Under the 235 mm square work plate of a desktop printer, a fixed support has to hold four levelling points, each adjusted by a 60 mm hand wheel below it. Measured from the plate's centre, it sits on four M4 pillars on a 90 mm square, 20 mm above a deck, and passes M4 levelling screws on a 170 mm square; an 8 mm spring presses on its top round each screw and the wheel bears against its underside. Any corner may see 30 N downwards from things put on the plate. Sugar crumbs and damp cloths reach it, and the run is 300 a year.

The levelling screws lie outside the pillars on the same diagonals, so the load path is four short arms. I cut them with a 110 mm square hub from 3.04 mm 5052 sheet. It is one flat laser part with no bends, powder-coated against damp.

Each arm is 26 mm wide and overhangs its pillar by 56.6 mm. With 30 N at the end, the 25 mm of metal beside the pillar's hole sees 30 x 56.6 / (25 x 3.04² / 6) = 44 MPa, far below the sheet's yield, and the arm alone bends about 0.4 mm and returns. The spring's push and the wheel's pull meet at the same hole, so levelling itself doesn't bend the arm.

The spaces between the arms let fingers get round the wheels. A 73 mm hole lightens the hub, and 10 mm radii ease the corners where arms and hub meet. All eight holes are 4.5 mm.

CAD program (FreeCAD, mm):

```python
"""Bed carrier."""

import math

import FreeCAD as App
import Part
from FreeCAD import Vector

SIDES = (-1, 1)
CLEAR = {2: 2.4, 3: 3.4, 4: 4.5, 5: 5.5}


def grid(dx, dy, x=0, y=0, z=0):
    return [Vector(x + i * dx / 2, y + j * dy / 2, z) for i in SIDES for j in SIDES]


def slot(length, width, height):
    """Upright slot along x, with length between the centres of its ends."""
    x, r = length / 2, width / 2
    outline = Part.Wire([
        Part.LineSegment(Vector(-x, -r, 0), Vector(x, -r, 0)).toShape(),
        Part.Arc(Vector(x, -r, 0), Vector(x + r, 0, 0), Vector(x, r, 0)).toShape(),
        Part.LineSegment(Vector(x, r, 0), Vector(-x, r, 0)).toShape(),
        Part.Arc(Vector(-x, r, 0), Vector(-x - r, 0, 0), Vector(-x, -r, 0)).toShape(),
    ])
    return Part.Face(outline).extrude(Vector(0, 0, height))


PLATE_T = 3.04
BED_SCREWS = 170
PILLARS = 90
CARRIER_HUB = 110
CARRIER_ARM = 26

hub = Part.makeBox(CARRIER_HUB, CARRIER_HUB, PLATE_T,
                   Vector(-CARRIER_HUB / 2, -CARRIER_HUB / 2, 0))
arm = slot(BED_SCREWS * math.sqrt(2), CARRIER_ARM, PLATE_T)
arms = [arm.rotated(Vector(0, 0, 0), Vector(0, 0, 1), turn) for turn in (45, -45)]
carrier = hub.multiFuse(arms).removeSplitter()

# Inner corners, where the arms leave the hub
corners = [
    e for e in carrier.Edges
    if e.BoundBox.ZLength > PLATE_T / 2
    and math.hypot(e.CenterOfMass.x, e.CenterOfMass.y) < CARRIER_HUB / math.sqrt(2)
]
carrier = carrier.makeFillet(10, corners)

holes = [Part.makeCylinder(CARRIER_HUB / 3, PLATE_T)]
for p in grid(BED_SCREWS, BED_SCREWS) + grid(PILLARS, PILLARS):
    holes.append(Part.makeCylinder(CLEAR[4] / 2, PLATE_T, p))
carrier = carrier.cut(holes)

result = carrier
Part.show(result)
```
